Design the sheet from which a servo motor's rotor core is stacked. The stack is 55 mm long and takes 110 sheets, so we need 1,100,000 a year.

From the axis outward: the stack is pressed on a shaft seat of 24.06. Ten magnets, each 12 wide and 3 thick with a flat back, sit every 36°, their backs 20.7 from the axis. They are bonded on and wrapped in tape at radius 23.7, and nothing may reach the tape. The magnets must be located sideways while the adhesive cures. Each pole carries about 0.5 mWb, half of which returns to each side through the core. Peak torque is 5.88 N·m and top speed 3,000 r/min. Rotor inertia should be kept low. The motor is closed and runs hot, but dry inside.

At more than a million a year this is work for a progressive die, in 0.5 mm M400-50A. Thin sheets keep down the eddy currents that the stator's slots would drive in a solid core.

The outline has ten flats, 20.7 mm from the axis and 12.1 mm wide, so a 12 mm magnet drops in with 0.1 mm to spare. Between the flats stand nibs 0.6 mm high, which locate the magnets and end at radius 22.1, well inside the tape. The bore is 24.0 mm, which gives 0.06 mm of press on the shaft.

Ten holes of 3.5 mm at radius 16.2 save inertia and serve as pilots in the die. They lie under the middle of each magnet, where the flux parts to both sides. Between the magnets the core keeps its full depth of nearly 10 mm and carries about 0.5 T.

The model, in CadQuery:

```python
"""Rotor lamination."""

import math
import cadquery as cq

CORE_SEAT_D = 24
LAMINATION_T = 0.5
POLES, ROTOR_D, BAND_T, MAGNET_T, MAGNET_W = 10, 48, 0.3, 3, 12
NIB_H = 0.6
LIGHTENING_D = 3.5
LIGHTENING_R = 16.2
MAGNET_SEAT = ROTOR_D / 2 - BAND_T - MAGNET_T

lamination = (
    cq.Workplane("XY")
    .circle(math.hypot(MAGNET_SEAT + NIB_H, MAGNET_W / 2))
    .circle(CORE_SEAT_D / 2)
    .extrude(LAMINATION_T)
    .polarArray(MAGNET_SEAT + MAGNET_T, 0, 360, POLES)
    .rect(2 * MAGNET_T, MAGNET_W + 0.1)  # a flat between two nibs
    .cutBlind(LAMINATION_T)
    .polarArray(LIGHTENING_R, 0, 360, POLES)
    .circle(LIGHTENING_D / 2)
    .cutBlind(LAMINATION_T)
)

result = lamination
```
